This cover closes the underside of a micro servo. Positions in mm from the middle of the underside, z up.

- Body above: outline 23.2 × 12, seam at z 6.0. Its lips reach 0.8 below the seam, just inside a 21.4 × 10.2 opening.
- Circuit board: 20.8 × 9.5, corners cut, z 3.0 to 3.8; solder ends reach z 2.6.
- Motor at x −6.15: can 10 round with two flats, 8 apart along x, down to z 4.5, tail boss 4.0 across down to z 3.4, inside a 4.4 hole in the board. If its glue fails, it may drop 0.3 at most.
- Four 1.2 screws at (±10.3, ±4.7): heads 2.3 × 1.0, bearing at z 1.2, pulling the case together. Nothing may stand below z 0.
- Lead: three 1.1 wires side by side leave at +x, centres z 4.35, pressed from above by a tongue 3.5 wide.
- Dry surroundings. We need 200,000 a year.

A shallow tray with all its detail in line with the opening suits injection moulding in PA6. Walls and floor are 0.9 mm, drafted 0.5° from the rim.

Each corner has a recess 1.2 mm high for a screw head, which leaves the 1.0 mm head 0.2 mm inside the underside. The inner floor rises to z 2.1 over these recesses, so each recess keeps a 0.9 mm roof and the solder ends still clear it. A post round each screw carries the clamp load up to the seam, with 4.8 mm of nylon between head and seam.

A ring 3.6 mm across stands on the floor and reaches into the board's 4.4 mm hole. It ends at z 3.3, 0.1 mm below the motor's tail, so a loose motor can hardly drop.

The notch for the lead is 3.6 mm wide for 3.3 mm of wire. Its floor at z 3.8 supports the wires against the tongue.

The part in CadQuery (millimetres):

```python
"""Bottom cover."""

import math
import cadquery as cq

CASE_L, CASE_W, CASE_R = 23.2, 12.0, 1.2
LOWER_SEAM = 6.0
UPPER_SEAM = 17.7
DRAFT = 0.5
EDGE_R = 0.2
RECESS, RECESS_H = 2.7, 1.2
WIRE_D, WIRE_Z, NOTCH_W = 1.1, 4.35, 3.6
WALL, DECK_T, RIB_T, INNER_R = 0.9, 1.4, 0.8, 0.25
FIT, LEAD_IN, TOLERANCE = 0.05, 0.3, 0.1  # TOLERANCE: the scatter of a moulded size
SCREW_X = 10.3
SCREW_Y = 4.7
SCREW_HOLE = 1.3
POST = 2.6
RELIEF = 0.2
DECK_Z = UPPER_SEAM - DECK_T
CORNERS = [(sx * SCREW_X, sy * SCREW_Y) for sx in (-1, 1) for sy in (-1, 1)]
MODULE = 0.3
PINION_TEETH = 8
SMALL_WHEEL_TEETH = 29
OUTPUT_WHEEL_TEETH = 32
OUT_X = 5.4
PIN_X = OUT_X - MODULE * (PINION_TEETH + OUTPUT_WHEEL_TEETH) / 2  # the gear axis next to the motor
MOTOR_X = PIN_X - MODULE * (PINION_TEETH + SMALL_WHEEL_TEETH) / 2
BREAK = 0.1
MOTOR_D = 10.0
MOTOR_FLATS = 8.0
MOTOR_L = 11.8
MOTOR_BOSS_D = 4.0
MOTOR_TAIL_H = 1.1


def rounded_rect(length, width, radius):
    return cq.Sketch().rect(length, width).vertices().fillet(radius).reset()


def chamber(inset=0.0, post=POST):
    """The room inside the walls, less the four screw posts."""
    x, y = CASE_L / 2 - WALL - inset, CASE_W / 2 - WALL - inset

    def on_wall(v):
        return max(abs(v.Center().x) - x, abs(v.Center().y) - y) > -1e-3

    return (
        cq.Sketch()
        .rect(2 * x, 2 * y)
        .rarray(CASE_L, CASE_W, 2, 2)
        .rect(2 * (post + inset), 2 * (post + inset), mode="s")
        .reset()
        .vertices()
        .filter(lambda v: not on_wall(v))
        .fillet(POST / 2 + inset)
        .reset()
        .vertices()
        .filter(on_wall)
        .fillet(INNER_R + BREAK - inset)
        .reset()
    )


def drafted(outline, depth):
    """A prism that goes down from the seam and narrows by the mould's draft."""
    return (
        cq.Workplane("XY", origin=(0, 0, LOWER_SEAM))
        .placeSketch(outline)
        .extrude(-depth, taper=DRAFT)
    )


cover = drafted(rounded_rect(CASE_L, CASE_W, CASE_R), LOWER_SEAM)

# for the screw heads
recesses = (
    cq.Workplane("XY")
    .rarray(CASE_L, CASE_W, 2, 2)
    .rect(2 * RECESS, 2 * RECESS)
    .extrude(RECESS_H)
    .edges("|Z")
    .fillet(POST / 2)
)
cover = cover.cut(recesses).faces("<Z").edges().fillet(EDGE_R)

for room, floor in (
    (chamber(), RECESS_H + WALL),
    (chamber(FIT, RECESS + WALL), WALL),
):
    cover = cover.cut(drafted(room, LOWER_SEAM - floor).faces("<Z").edges().fillet(INNER_R))

motor_outline = (
    cq.Sketch()
    .circle(MOTOR_D / 2 + FIT)
    .rect(MOTOR_FLATS + 2 * FIT, 2 * MOTOR_D, mode="i")
)
cover = cover.cut(
    cq.Workplane("XY", origin=(MOTOR_X, 0, LOWER_SEAM))
    .placeSketch(motor_outline)
    .extrude(DECK_Z - MOTOR_L - LOWER_SEAM - LEAD_IN)
)

# under the motor's tail, so that the motor can't drop out of mesh
ring_r = MOTOR_BOSS_D / 2 - RELIEF
ring_h = DECK_Z - MOTOR_L - MOTOR_TAIL_H - TOLERANCE - WALL
slope = ring_h * math.tan(math.radians(DRAFT))
ring = (
    cq.Workplane("XZ", origin=(MOTOR_X, 0, WALL))
    .polyline(
        [
            (ring_r - RIB_T, 0),
            (ring_r, 0),
            (ring_r - slope, ring_h),
            (ring_r - RIB_T + slope, ring_h),
        ]
    )
    .close()
    .revolve(360, (0, 0, 0), (0, 1, 0))
)
cover = cover.union(ring)

# notch for the lead
cover = cover.cut(
    cq.Workplane("XY", origin=(CASE_L / 2, 0, WIRE_Z - WIRE_D / 2))
    .box(4 * WALL, NOTCH_W, LOWER_SEAM, centered=(True, True, False))
)

# flat-bottomed screw seats, with a lead-in at the mouth
seat_r = (SCREW_HOLE + FIT) / 2
seat = (
    cq.Workplane("XZ", origin=(0, 0, RECESS_H))
    .polyline(
        [
            (0, 0),
            (seat_r + BREAK, 0),
            (seat_r, 2 * BREAK),
            (seat_r, LOWER_SEAM),
            (0, LOWER_SEAM),
        ]
    )
    .close()
    .revolve(360, (0, 0, 0), (0, 1, 0))
)
for x, y in CORNERS:
    cover = cover.cut(seat.translate((x, y, 0)))

result = cover
```
